A torch cable, ⌀26, runs through a robot's forearm. Design the shaft round it that turns the fork in front, whose bore is 50. Distances run forward from the elbow axis.

- Rear seal 55 × 65 × 5 from 64; ball bearing, bore 55, 71 to 80.
- Gear, bore 58, 103 to 130, on a low key 8 × 5 × 20.
- Seal 62 × 78 × 6 from 131.
- Seal 100 × 115 × 6, 234 to 240; crossed roller bearing, bore 90, 241 to 257; a collar up to 270.
- Fork: face at 270, with a ⌀90.05 recess 4.2 deep. Five M6 on ⌀74, clamping 43 mm ahead of the shaft's end; the sixth place, on top, takes an 11 mm wire way back into the room behind the big bearing.
- In that room, M5 cable fittings at 213 (left) and 202 (right).

Peak torque 65 N m; 118 N at 740. 3,000 a year.

Bearings and seals set most of the outside, and the cable sets the inside: ⌀50 right through, flush with the fork. The outside steps up from ⌀55 behind to ⌀58 for the gear and ⌀62 for the tube. The gear shrinks on by 0.04 mm and stops against the tube's step.

A ⌀100 disc, 6 mm thick, is both the track of the large seal and the shoulder of the crossed roller bearing. The ⌀90 end runs on to 274, so 4 mm of it centres the fork. The 11 mm wire hole passes through this end and the disc, outside the cable's bore.

Walls are thin, but torque is small. The key seat leaves 2 mm; even a 54 mm tube, cut to its floor all round, would see only 8 MPa at 65 N m.

So C45 is enough. Hollow bar saves drilling out the core. One induction pass hardens the three seal tracks, and the seats are ground.

The part in build123d (millimetres):

```python
"""Roll shaft, stood on end: z runs forward from the elbow axis, x points left and y up.

The fork's screws and the cable fittings are first placed from the wrist centre, 640 ahead of the elbow axis, with x forward, y left and z up.
"""

import math
from typing import NamedTuple
from build123d import *

UPPER_ARM = 640
FORE, LEFT, UP = Vector(1, 0, 0), Vector(0, 1, 0), Vector(0, 0, 1)
RIGHT = -LEFT
DOWN = -UP
LEAD_IN = 0.5
DRILLED = 14  # bores up to this are left as drilled
PT_3_8, PT_1_8 = 16.66, 9.73  # pipe threads of the grease plugs
GLAND_THREAD, WELD_GLAND_THREAD, WELD_THREAD, GAS_THREAD = 25, 32, 24, 14
PITCH = {3: 0.5, 4: 0.7, 5: 0.8, 6: 1, 8: 1.25, 10: 1.5, 12: 1.75, 16: 2, PT_3_8: 1.337, PT_1_8: 0.907, GLAND_THREAD: 1.5, WELD_GLAND_THREAD: 1.5, WELD_THREAD: 1.5, GAS_THREAD: 1}
CLEARANCE = {3: 3.4, 4: 4.5, 5: 5.5, 6: 6.6, 8: 9, 10: 11, 16: 18}
COUNTERBORE = {3: 6.5, 4: 8, 5: 10, 6: 11, 8: 14.5, 10: 17.5, 16: 32}
WASHER = {6: (12, 1.6), 8: (16, 1.6), 10: (20, 2)}  # ISO 7089, hardened: outside, thickness
CASING_BACK = 80
CHANNEL_END = -323
HOLLOW = 50  # clear bore of roll shaft and flange


class Cycloid(NamedTuple):
    rim: float
    spigot: float
    carrier: float
    length: float
    flange: tuple  # from the carrier's face
    case_circle: float
    carrier_circle: float
    screw: int  # nine of them hold the carrier, in three groups
    spread: float  # degrees between those of a group
    module: float
    pin: float
    throw: float


CYCLOID_80 = Cycloid(189, 160, 142, 74, (18, 44), 175, 108, 10, 25, 1.5, 6, 1.3)
CYCLOID_60 = Cycloid(183, 160, 140, 69.5, (16, 40), 172, 106, 10, 25, 1.5, 6, 1.3)
CYCLOID_25 = Cycloid(133, 113, 94, 62, (16, 38), 123, 76, 8, 28, 1, 4, 0.85)
ROLL_FACE = (112, 130)
ROLL_TUBE, ROLL_GEAR_SEAT, ROLL_GEAR_SHRINK, ROLL_BOLT_R = 62, 58, 0.04, 37
ROLL_BEARING_BACK = 241
ROLL_SHOULDER = ROLL_BEARING_BACK - 6
BEARINGS = {"608": (8, 22, 7), "688": (8, 16, 5), "6811": (55, 72, 9), "6812": (60, 78, 10), "RAU7008": (70, 86, 8), "RB9016": (90, 130, 16)}
SEALS = {"Roll gear seal": (62, 78, 6), "Roll rear seal": (55, 65, 5), "Roll nose seal": (100, 115, 6), "Flange seal": (65, 78, 6), "Flange rear seal": (55, 65, 5),
         **{f"Reducer seal {size}": (unit.carrier - 1.2, unit.carrier + 10, 6) for size, unit in ((80, CYCLOID_80), (60, CYCLOID_60), (25, CYCLOID_25))}}


def polar(r, angle):
    return r * math.cos(math.radians(angle)), r * math.sin(math.radians(angle))


def facing(at, way, turn=0):
    """The place at a point with its z along way; its x points forward (left, on a lengthwise axis) and is then turned."""
    return Plane(origin=at, x_dir=LEFT if abs(Vector(way).X) > 0.9 else FORE, z_dir=way).location * Rot(0, 0, turn)


def point(place, *at):
    return (place * Pos(*at)).position


def heading(place, way):
    return point(place, way) - place.position


def ring(place, r, angles, z=0):
    return [point(place, *polar(r, a), z) for a in angles]


def outline(corners):
    """A flat face through corners (x, y, radius)."""
    arcs = []
    for k, (x, y, r) in enumerate(corners):
        at = Vector(x, y)
        back, on = ((Vector(*corners[j % len(corners)][:2]) - at).normalized() for j in (k - 1, k + 1))
        half = math.radians(back.get_angle(on)) / 2
        arcs.append((at + back * (r / math.tan(half)), at + (back + on).normalized() * (r / math.sin(half) - r), at + on * (r / math.tan(half))))
    edges = []
    for (a, m, b), following in zip(arcs, arcs[1:] + arcs[:1]):
        edges += [Edge.make_three_point_arc(a, m, b)] if (a - b).length > 1e-6 else []
        edges += [Edge.make_line(b, following[0])] if (b - following[0]).length > 1e-6 else []
    face = Face(Wire(edges))
    return face if face.normal_at().Z > 0 else -face


def oblong(x0, x1, y0, y1, r=0):
    return [(x0, y0, r), (x1, y0, r), (x1, y1, r), (x0, y1, r)]


def prism(corners, plane, start, end):
    return Solid.extrude(plane.offset(start) * outline(corners), plane.z_dir * (end - start))


def spun(corners, place=Location()):
    """Corners (r, z, radius) revolved about the z of a place."""
    return Solid.revolve(Plane.XZ * outline(corners), 360, Axis.Z).moved(place)


class Cut(NamedTuple):
    """A round feature: "drill", "sink" (flat bottom), "tap", "ream", "mill", or "seat" (a finished bore with a lead-in)."""
    kind: str
    at: Vector  # middle of its mouth
    way: Vector  # out of the work
    d: float
    depth: float
    over: float = 0  # stock above the mouth
    cored: float = 0  # hole that is there already

    @property
    def pilot(self):
        """Diameter and depth of the drill that goes first."""
        if self.kind == "tap":
            core = self.d - PITCH[self.d]
            return round(core * 2) / 2 if core > 13 else round(core + 0.01, 1), self.depth + 2 * PITCH[self.d]
        return (self.d - (0.2 if self.d < 13 else 0.5), self.depth + 1) if self.kind == "ream" else (self.d, self.depth)

    def solid(self):
        r, (pilot, deep) = self.d / 2, self.pilot
        tip = pilot / 2 / math.tan(math.radians(59)) if self.kind in ("drill", "tap", "ream") else 0
        mouth = [(r + LEAD_IN, self.over), (r + LEAD_IN, 0), (r, -LEAD_IN)] if self.kind == "seat" else [(r, self.over)]
        corners = dict.fromkeys([(0, self.over), *mouth, (r, -self.depth), (pilot / 2, -self.depth), (pilot / 2, -deep), (0, -deep - tip)])
        return spun([(*c, 0) for c in corners], facing(self.at, self.way, 37))


class Flat(NamedTuple):
    """A milled "face", a "pocket" with walls, or a "slot" with finished flanks: all that stands within an outline, up to over above its plane."""
    kind: str
    plane: Plane
    corners: list
    over: float

    @property
    def way(self):
        return self.plane.z_dir * math.copysign(1, self.over)

    def solid(self):
        return prism(self.corners, self.plane, 0, self.over)


class Screws(NamedTuple):
    """A set of screws: where their heads bear, the way to the driver, and the thickness that they clamp."""
    size: int
    length: float
    points: list
    way: Vector
    grip: float
    kind: str = "Cap screw"

    def holes(self, sink=0, past=1):
        """Clearance holes, under counterbores if sink is given."""
        wide = WASHER[self.size][0] + 1 if self.kind == "Washer screw" else COUNTERBORE[self.size]
        sinks = [Cut("sink", p, self.way, wide, 0, sink) for p in self.points if sink]
        return sinks + [Cut("drill", p, self.way, CLEARANCE[self.size], self.grip + past) for p in self.points]

    def taps(self, depth=0, over=0):
        shank = self.length - (WASHER[self.size][1] if self.kind == "Washer screw" else 0)
        depth = depth or math.ceil(shank - self.grip + 2 * PITCH[self.size])
        return [Cut("tap", p - self.way * self.grip, self.way, self.size, depth, over) for p in self.points]


class Turned(NamedTuple):
    """A lathe part about z: outside and inside as steps (diameter, where it ends) from start."""
    start: float
    outside: list
    inside: list = ()
    edge: float = LEAD_IN

    def line(self, steps, side):
        """Points (r, z) along the outside (side 1) or the bore (-1), with every outward corner chamfered."""
        points, z0 = [], self.start
        for k, (d, z1) in enumerate(steps):
            before, after = (min(self.edge, max(side * (d - steps[j][0]) / 4, 0)) if 0 <= j < len(steps) else self.edge for j in (k - 1, k + 1))
            before, after = (0, 0) if side < 0 and d <= DRILLED else (before, after)
            points += [(d / 2 - side * before, z0), (d / 2, z0 + before), (d / 2, z1 - after), (d / 2 - side * after, z1)]
            z0 = z1
        return list(dict.fromkeys(points))

    @property
    def end(self):
        return self.outside[-1][1]

    def section(self):
        bore = self.line(self.inside or [(0, self.end)], -1)
        return Plane.XZ * outline([(*p, 0) for p in self.line(self.outside, 1) + bore[::-1]])


def journal_d(name):
    """A bearing's inner ring is pressed on: m5, or k5 if it is small."""
    bore = BEARINGS[name][0]
    return bore + (0.02 if bore > 50 else 0.006)


def within(place, cuts):
    """Cuts of a link, in the frame of a piece that sits at a place on it."""
    return [c._replace(at=point(place.inverse(), c.at), way=heading(place.inverse(), c.way)) for c in cuts]


def machine(cuts):
    """Takes the cuts off the part being built."""
    add([c.solid() for c in cuts], mode=Mode.SUBTRACT)


def bolted(size, length, place, circle, angles, seat, grip, kind="Cap screw"):
    """Screws round the z of a place, with their heads at height seat; they reach through grip, downward if it is negative."""
    return Screws(size, length, ring(place, circle / 2, angles, seat), heading(place, UP if grip < 0 else DOWN), abs(grip), kind)


GEAR_COVER_BACK = CASING_BACK - 16
CLIP_POST_TAP = Cut("tap", Vector(ROLL_SHOULDER - 22 - UPPER_ARM, ROLL_TUBE / 2 - 0.5, 0), LEFT, 5, 7.5)
TIE_MOUNT_TAP = Cut("tap", Vector(202 - UPPER_ARM, 0.5 - ROLL_TUBE / 2, 0), RIGHT, 5, 7.5)
FORK_AXIS = facing((0, 0, 0), FORE)
FORK_SCREWS = bolted(6, 55, FORK_AXIS, 2 * ROLL_BOLT_R, (30, -30, -90, -150, 150), CHANNEL_END, -43)
ROLL_SHAFT = Turned(GEAR_COVER_BACK - 1, [(journal_d("6811"), 104), (ROLL_GEAR_SEAT + ROLL_GEAR_SHRINK, ROLL_FACE[1]), (ROLL_TUBE, ROLL_SHOULDER),
                                          (SEALS["Roll nose seal"][0], ROLL_BEARING_BACK), (journal_d("RB9016"), 274)], [(HOLLOW, 274)])
ROLL_SHAFT_CUTS = [*within(FORK_AXIS * Pos(0, 0, -UPPER_ARM), FORK_SCREWS.taps()), Cut("drill", Vector(0, ROLL_BOLT_R, ROLL_SHAFT.end), UP, 11, 40),
                   Flat("pocket", Plane.YZ.offset(27), oblong(-4, 4, 105, 125, 4), 4)]  # seat of a DIN 6885-3 key 8 x 5
ROLL_SHAFT_CUTS += within(FORK_AXIS * Pos(0, 0, -UPPER_ARM), [cut for tap in (CLIP_POST_TAP, TIE_MOUNT_TAP) for cut in (Cut("sink", tap.at, tap.way, 10, 0, 1), tap)])
form = ROLL_SHAFT
cuts = ROLL_SHAFT_CUTS
less = ()

with BuildPart() as part:
    revolve(form.section(), Axis.Z)
    if cuts:
        machine(cuts)
    if less:
        add(less, mode=Mode.SUBTRACT)

result = part.part
```
